In a small double-acting air cylinder of 50 mm bore, this part drives a 14 mm rod over 8.6 mm at 1 to 6 bar, 60 times a minute. Take the cap's upper face as zero. The piston stops there, over a recess 20 mm across and 3.9 mm deep; at the top it stops against a bush flange 22 mm across, whose face is at 13.1 mm, below a roof at 17.6 mm. With the piston down, the rod's end is at 2.5 mm and takes an M6 button-head screw, head 10.5 by 3.3 mm. A 7 x 1.5 O-ring, sunk in the rod's end round the screw, seals against this part. The guided rod lets the rim stray by up to 0.1 mm. It carries a 45 x 2.5 O-ring and a ring magnet, 48 x 40 x 2.5 mm, which works switches outside the wall. The air is unoiled, the bore greased. We need 1,000 a year.

Aluminium 6061-T6 keeps the moving mass low and doesn't disturb the magnet's field. Every surface is round, so it is turned from bar, then anodised.

The rim is 49.7 mm across. Its 0.15 mm of room a side exceeds the 0.1 mm of stray, so only the seal touches the bore and no wear band is needed. The seal's groove, 45.7 mm at its root, squeezes the cord by 14%.

To start at 1 bar, air must reach most of the underside. The piston therefore lands on a 24 mm boss, 0.3 mm proud, which leaves 0.1 × π/4 × (50² − 24²) = 151 N. A well 24 mm across and 4 mm deep takes in the bush's flange, so the flange adds only 0.5 mm to the cylinder's length. An 18 mm hub hides the screw's head in the cap's recess, with 2.8 mm of metal clamped between head and rod. The magnet is centred on a step under the rim, close to the wall, and glued there.

The part in CadQuery (millimetres):

```python
"""Piston. z = 0 is the face that lands on the cap.

CHAMBER_Z, RING_Z, CAP_Z, PISTON_Z, BUSH_Z and ROOF_Z count from the cylinder's lower end, 8.9 mm below the cap's upper face.
"""

import cadquery as cq

STROKE = 8.6  # of the piston
BREAK = 0.3  # broken edges
CHAMBER_Z = 32
BORE = 50
SPIGOT_D = 52  # H9: the cylinder's mouth, which seats the cap
RING_T = 1.5
RING_GROOVE_D = 53.5
RING_Z = 4 * (RING_GROOVE_D - SPIGOT_D) / 2  # a snap ring holds the cap from below; the cylinder's lip under it is four groove depths long
CAP_Z, CAP_T = RING_Z + RING_T, 4.4
PISTON_Z, PISTON_H, ROOF_GAP = CAP_Z + CAP_T, 8.5, 0.5
ROOF_Z = PISTON_Z + PISTON_H + STROKE + ROOF_GAP
ROD_D = 14
BUSH_L, BUSH_FLANGE_D = 10, 22
BUSH_Z = CHAMBER_Z - BUSH_L
BUSH_FLANGE_T = ROOF_Z - BUSH_Z
PISTON_SEAL = (45, 2.5, 45.7, 3.3)
PISTON_D = BORE - 0.3  # only its seal touches the bore: the play of the rod's guides lets the rim stray by 0.1 at most
LAND_D, LAND_H = 24, 0.3  # the piston stops on this boss and on the bush, so that air gets at its faces and it starts at 1 bar
WELL_D, WELL_DEPTH = BUSH_FLANGE_D + 2, BUSH_FLANGE_T - ROOF_GAP  # takes the bush's flange
MAGNET_BORE = 40
MAGNET_STEP = 2.8
MAGNET_SEAT_D = MAGNET_BORE - 0.3
HUB_D, HUB_H = 18, 3.6
ROD_SEAT_DEPTH = 2
FIXING_HEAD_H = 3.3
FIXING_HOLE_D, FIXING_SINK_D = 6.6, 11.5
PISTON_SEAL_Z = (MAGNET_STEP + PISTON_H) / 2


def turned(outline):
    """A solid of revolution about z from an outline of (radius, z)."""
    return cq.Workplane("XZ").polyline(outline).close().revolve(360, (0, 0, 0), (0, 1, 0))


def piston_outlines():
    """(radius, z) of the piston: rim, underside, well and rod seat, counterbore. z = 0 is the face that lands on the cap."""
    r, well, seat = PISTON_D / 2, PISTON_H - WELL_DEPTH, MAGNET_SEAT_D / 2
    upper = [(r - BREAK, PISTON_H), (r, PISTON_H - BREAK)]
    lower = [(HUB_D / 2 - BREAK, -HUB_H), (HUB_D / 2, BREAK - HUB_H), (HUB_D / 2, 0), (LAND_D / 2, 0), (LAND_D / 2 + LAND_H, LAND_H),
             (seat - BREAK, LAND_H), (seat, LAND_H + BREAK), (seat, MAGNET_STEP), (r - BREAK, MAGNET_STEP), (r, MAGNET_STEP + BREAK)]
    rod_seat = [(WELL_D / 2 + BREAK, PISTON_H), (WELL_D / 2, PISTON_H - BREAK), (WELL_D / 2, well),
                (ROD_D / 2 + BREAK, well), (ROD_D / 2, well - BREAK), (ROD_D / 2, well - ROD_SEAT_DEPTH), (FIXING_HOLE_D / 2, well - ROD_SEAT_DEPTH)]
    counterbore = [(FIXING_SINK_D / 2 + BREAK, -HUB_H), (FIXING_SINK_D / 2, BREAK - HUB_H), (FIXING_SINK_D / 2, FIXING_HEAD_H - HUB_H), (FIXING_HOLE_D / 2, FIXING_HEAD_H - HUB_H)]
    return upper, lower, rod_seat, counterbore


def seal_groove(seal, z):
    """The room of an O-ring's groove round an outside diameter."""
    root, half = seal[2] / 2, seal[3] / 2
    return turned([(root, z - half), (root + seal[1], z - half), (root + seal[1], z + half), (root, z + half)])


# Piston with its seal groove, magnet step and sunk screw
upper, lower, rod_seat, counterbore = piston_outlines()
piston = turned([*lower, *upper[::-1], *rod_seat, *counterbore[::-1]])
piston = piston.cut(seal_groove(PISTON_SEAL, PISTON_SEAL_Z))

result = piston
```
